You are designing the innermost tube of a three-stage lifting column; it carries the head of a mobile projector. Datum: the tube's foot, on the column's axis, x along the wide side.

It slides in a tube that is 96 x 56 inside. Six pads at its foot are skimmed to the gap gauged on the coated tubes, which makes them 2.75 thick at nominal size. They need 0.25 of play a side on bare tubes, of which powder coat leaves about 0.175. They are centred 24 above the foot: one on each narrow face, two on each wide face at x = ±27. Each has two 8 mm pegs, 18 apart along the tube.

A plate closes the foot and a gearbox sits on top, 489 higher; each takes four M6 on 76 x 36, 16 deep. Inside, a shaft of 31.5 diameter turns on the axis, and switches reach x = 42 between y = -0.5 and 8.5. The shaft must run true to both ends.

Loads are 500 N along the tube, with 65 N m of bending about x and 59 about y at once.

Taking 3 mm a side off the 96 x 56 bore leaves 90 x 50 outside. A 2 mm wall gives 86 x 46 inside, which clears the switches by 1 mm.

An extrusion in 6063-T6 can carry its own screw ports. One fills each corner, with a 5 mm core that is tapped M6, 16 deep, at both ends. Nothing has to be welded on, and the wide hollow between the ports stays free for shaft and switches.

The stress is low: even without the ports, 65 N m on 9,600 mm³ and 59 N m on 13,300 add up to 11 MPa. Room and alignment settle the section.

Alignment also settles the ends. A saw cut that is 0.5° off would put the far end 4 mm out over 489, so both ends are milled square. Twelve 8 mm holes near the foot take the pads' pegs. The tube is powder coated. The coats take about 0.075 a side of the pads' play, and the pads are skimmed only after that, so they also take up what the extrusions stray in size.

The model, in build123d:

```python
"""Inner tube. Both ends are milled square, as they hold the gearbox and the foot's plate square to the shaft."""

from build123d import *

X, Y, Z = Vector(1, 0, 0), Vector(0, 1, 0), Vector(0, 0, 1)
UP = (Align.CENTER, Align.CENTER, Align.MIN)
SIDES = (1, -1)
PITCH = {2: 0.4, 3: 0.5, 4: 0.7, 5: 0.8, 6: 1, 8: 1.25, 10: 1.5}
INNER = (90, 50, 8)
TUBE_WALL = 2
OUTER_PORTS, INNER_PORTS, PORT_TAP = (101, 61), (76, 36), 16
PORT_THREAD = {OUTER_PORTS: 5, INNER_PORTS: 6}
INNER_L = 489
PAD_X = 27
PEG_D = 8
PEG_PITCH = 18
PAD_LOW = 24


def at(origin, z=Z, x=None):
    """The place whose own z and x point the given ways."""
    z = Vector(z)
    return Location(Plane(origin=origin, z_dir=z, x_dir=x or (Y if abs(z.X) > 0.9 else X)))


def grid(pitch, centre=(0, 0)):
    return [(centre[0] + i * pitch[0] / 2, centre[1] + j * pitch[1] / 2) for i in SIDES for j in SIDES]


def port_core(ports):
    return PORT_THREAD[ports] - PITCH[PORT_THREAD[ports]]


def tube_corners(size, ports=None):
    """The outline and the hollow of an extrusion, each as (x, y, radius) corners."""
    half_w, half_d, corner = size[0] / 2, size[1] / 2, size[2]
    hollow = [(half_w - TUBE_WALL, half_d - TUBE_WALL, corner - TUBE_WALL)]
    if ports:  # a screw port fills each corner
        web = port_core(ports) / 2 + TUBE_WALL
        x, y = ports[0] / 2 - web, ports[1] / 2 - web
        hollow = [(half_w - TUBE_WALL, y, 1), (x, y, web), (x, half_d - TUBE_WALL, 1)]
    return [[(i * x, j * y, r) for i, j in ((1, 1), (-1, 1), (-1, -1), (1, -1)) for x, y, r in quarter[::i * j]] for quarter in ([(half_w, half_d, corner)], hollow)]


def rounded_polygon(corners):
    with BuildSketch() as polygon:
        Polygon(*[corner[:2] for corner in corners], align=None)
        for x, y, radius in corners:
            if radius:
                fillet(polygon.vertices().sort_by_distance((x, y, 0))[0], radius)
    return polygon.sketch


def tube_section(size, ports=None):
    outline, hollow = [rounded_polygon(corners) for corners in tube_corners(size, ports)]
    with BuildSketch() as section:
        add(outline)
        add(hollow, mode=Mode.SUBTRACT)
        if ports:
            with Locations(*grid(ports)):
                Circle(port_core(ports) / 2, mode=Mode.SUBTRACT)
    return section.sketch


def faces_of(size, height, inside=False):
    """The middle of each of a tube's four walls at that height, with z out of the wall and y along the tube."""
    return [at(way * (half - TUBE_WALL * inside) + Z * height, way * (-1 if inside else 1), Z.cross(way)) for way, half in ((X, size[0] / 2), (Y, size[1] / 2), (-X, size[0] / 2), (-Y, size[1] / 2))]


def pad_places(size, height, inside=False):
    """One pad on each narrow wall, and one near either corner of each wide wall, where they stop the tubes twisting."""
    return [face * Pos(x, 0) for face, spots in zip(faces_of(size, height, inside), ((0,), (-PAD_X, PAD_X)) * 2) for x in spots]


def peg_holes(size, *heights):
    return [pad * Pos(0, s * PEG_PITCH / 2) for height in heights for pad in pad_places(size, height) for s in SIDES]


with BuildPart() as tube:
    extrude(tube_section(INNER, INNER_PORTS), amount=INNER_L)
    with Locations(*[(x, y, z) for x, y in grid(INNER_PORTS) for z in (0, INNER_L - PORT_TAP)]):
        Cylinder(PORT_THREAD[INNER_PORTS] / 2, PORT_TAP, align=UP, mode=Mode.SUBTRACT)
    with Locations(*peg_holes(INNER, PAD_LOW)):
        Hole(PEG_D / 2, TUBE_WALL + 1)

result = tube.part
```
